- Closes the control cavity in the back of a wooden lute body, and comes off for repairs.
- The cavity is a round-ended slot, 34 mm wide, with its end centres 71 mm apart. Solid wood surrounds it and can be recessed.
- Bare solder joints lie inside, so the cover must not short them.
- The instrument lies on this face, so nothing may stand out.
- Only light pressure from the player's body; sweat and humid air.
- 200 a year, without a mould.

ABS sheet insulates the solder joints and doesn't rust. It is milled to shape, since a mould would not pay for 200 covers.

The outline follows the cavity with 12 mm more all round: 58 mm wide, 129 mm long, with round ends. That margin gives a ledge to rest on and room for screws.

It is 2 mm thick and lies in a recess of the same depth. Four 2.5 mm countersunk screws hold it, on a 70 x 49 mm pattern, with their heads flush. Each stands 7.5 mm from the cavity's edge, in solid wood, and 4.5 mm from the cover's edge.

Plastic doesn't screen the wiring against hum. That is accepted here.

CAD program (FreeCAD, mm):

```python
"""Rear cover."""

import math

import FreeCAD as App
import Part
from FreeCAD import Vector

COVER_W = 58
COVER_T = 2
COVER_SCREWS = (70, 49)
TOGGLE_AT = (58, 8.5)
TONE_AT = (35.5, -59)
COVER_SCREW = (2.5, 12)
CLEAR = {2.2: 2.4, 2.5: 2.7, 3: 3.4, 3.5: 4, 4: 4.5}

CONTROL_RUN = math.dist(TOGGLE_AT, TONE_AT)

x = round(CONTROL_RUN) / 2
r = COVER_W / 2
outline = Part.Wire([
    Part.LineSegment(Vector(-x, -r, 0), Vector(x, -r, 0)).toShape(),
    Part.Arc(Vector(x, -r, 0), Vector(x + r, 0, 0), Vector(x, r, 0)).toShape(),
    Part.LineSegment(Vector(x, r, 0), Vector(-x, r, 0)).toShape(),
    Part.Arc(Vector(-x, r, 0), Vector(-x - r, 0, 0), Vector(-x, -r, 0)).toShape(),
])
cover = Part.Face(outline).extrude(Vector(0, 0, COVER_T))

hole_r = CLEAR[COVER_SCREW[0]] / 2
head_r = COVER_SCREW[0]
sink = head_r - hole_r  # 90 degree countersink
for sx in (-1, 1):
    for sy in (-1, 1):
        at = Vector(sx * COVER_SCREWS[0] / 2, sy * COVER_SCREWS[1] / 2, 0)
        cover = cover.cut(Part.makeCylinder(hole_r, COVER_T, at))
        cover = cover.cut(
            Part.makeCone(hole_r, head_r, sink, at + Vector(0, 0, COVER_T - sink))
        )

result = cover
Part.show(result)
```
